- Bronze-coloured wheel in the visible gear train of a wall clock. Three to a clock, so 15,000 a year, all alike.
- In the hardest position it takes the drive from a 20-tooth gear at 41.85 mm. It passes it to a 48-tooth gear at 63.55 mm and to two of its own kind at 52.7 mm.
- Teeth: module 1.55, 20°, each 2.18 mm thick at the pitch circle, in the layer z = 0 to 3. Datum: the teeth's back, plus toward the viewer.
- Bearing: a fixed 4.3 mm pin. A washer's face at z = −4.2 and the pin head's underside at z = 6.2 keep the wheel on. It needs about 0.4 mm of end play.
- Duty: 2.35 rpm without a break, dry, at most 3.4 N mm.
- It is looked at from the front only and should suggest old machinery.

A distance of 41.85 mm from a 20-tooth gear sets 41.85 × 2 / 1.55 − 20 = 34 teeth. The tooth force is at most 3.4 / 26.35 = 0.13 N, so strength decides nothing here. Looks and free running do.

Moulded ABS gives the ornament in one shot, and bronze paint finishes it, with the bore plugged. Four 7.5 mm holes alternate with four curved slots. At least 2.2 mm of web is left between them, the same as its thickness, so the plastic fills evenly.

Round the hub, a ring stands 0.5 mm up and carries four links, each with two small eyes, another 0.5 mm higher. The back has no relief.

The hub is 10 mm long in a 10.4 mm space. Its bore is 4.5 mm at the waist and opens by 0.5° a side toward both ends. The pin has 0.2 mm of play there, and the mould's cores pull freely.

The model, in CadQuery:

```python
"""Medium gear."""

from math import acos, cos, degrees, pi, radians, sin, tan
import cadquery as cq

DIAL_T = 8
MODULE, PRESSURE, BACKLASH, DEDENDUM = 1.55, 20, 0.5, 1.4
MEDIUM = 34
GEAR_Z, GEAR_T, WEB_T, RELIEF, DRAFT, FIT_DRAFT = -3, 3, 2.2, 1, 1, 0.5
BOSS_D = 9
BOSS_TOP = 6
HUB_D = 8
BORE_D = 4.5
WASHER_T = 0.8
END_PLAY = 0.4
HUB_L = DIAL_T + GEAR_Z - WASHER_T - END_PLAY / 2
MEDIUM_RIM, MEDIUM_HOLE_R, MEDIUM_HOLE_D, MEDIUM_RING = 22.3, 17.5, 7.5, (13, 7.5)
MEDIUM_SLOT = 14.2, 20.8, 20, 70, 1.5  # radii, angles, corner
LINK, LINK_R, LINK_ANGLE, LINK_EYE = (8.5, 12.5, -32, 32, 0.8), 10.5, 22, 1.8  # outline as for the slot, and the eyes
SLEEVE_L = 13


def polar(r, angle):
    return r * cos(radians(angle)), r * sin(radians(angle))


def ring(outer, inner, height):
    return cq.Workplane().circle(outer).circle(inner).extrude(height)


def sector(r0, r1, start, end, corner, height):
    """A block between two radii and two angles, with rounded corners."""
    middle = (start + end) / 2
    return (
        cq.Workplane()
        .moveTo(*polar(r0, start))
        .lineTo(*polar(r1, start))
        .threePointArc(polar(r1, middle), polar(r1, end))
        .lineTo(*polar(r0, end))
        .threePointArc(polar(r0, middle), polar(r0, start))
        .close()
        .extrude(height)
        .edges("|Z")
        .fillet(corner)
    )


def toothed_disc(teeth, rim_r):
    """Involute teeth on a raised rim round a thinner web. The back is at z = 0, and a tooth points along x."""
    pitch = MODULE * teeth / 2
    base, root, tip = pitch * cos(radians(PRESSURE)), pitch - DEDENDUM * MODULE, pitch + MODULE

    def involute(r):
        angle = acos(min(base / r, 1))
        return degrees(tan(angle) - angle)

    half = degrees((pi * MODULE - BACKLASH) / (4 * pitch)) + involute(pitch)
    # each flank is one arc through the involute
    flanks = [[polar(r, 360 * k / teeth + side * (half - involute(r))) for r in (tip, pitch, root)[::side]]
              for k in range(teeth) for side in (-1, 1)]
    outline = cq.Workplane().moveTo(*flanks[-1][2])
    for first, middle, last in flanks:
        outline = outline.lineTo(*first).threePointArc(middle, last)
    recess = cq.Workplane(origin=(0, 0, WEB_T)).circle(rim_r).extrude(GEAR_T)
    return outline.close().extrude(GEAR_T).cut(recess)


def drafted(d, height, draft=DRAFT):
    return cq.Workplane(obj=cq.Solid.makeCone(d / 2, d / 2 - height * tan(radians(draft)), height))


def bore(d):
    """A running bore, which opens both ways from the mould's parting at the web's front."""
    half = drafted(d, SLEEVE_L, -FIT_DRAFT)
    return half.union(half.mirror("XY")).translate((0, 0, WEB_T))


opening = sector(*MEDIUM_SLOT, WEB_T)
eyes = (
    cq.Workplane()
    .pushPoints([polar(LINK_R, -LINK_ANGLE), polar(LINK_R, LINK_ANGLE)])
    .circle(LINK_EYE / 2)
    .extrude(RELIEF / 2)
)
link = sector(*LINK, RELIEF / 2).cut(eyes).translate((0, 0, WEB_T + RELIEF / 2))

holes = cq.Workplane().polarArray(MEDIUM_HOLE_R, 0, 360, 4).circle(MEDIUM_HOLE_D / 2).extrude(WEB_T)
gear = toothed_disc(MEDIUM, MEDIUM_RIM).cut(holes)
for angle in (0, 90, 180, 270):
    gear = gear.cut(opening.rotate((0, 0, 0), (0, 0, 1), angle))
gear = gear.union(ring(*MEDIUM_RING, RELIEF / 2).translate((0, 0, WEB_T)))
for angle in (0, 90, 180, 270):  # four links with an eye at each end
    gear = gear.union(link.rotate((0, 0, 0), (0, 0, 1), angle))
gear = gear.union(drafted(BOSS_D, BOSS_TOP)).union(drafted(HUB_D, HUB_L).mirror("XY"))
gear = gear.cut(bore(BORE_D))

result = gear
```
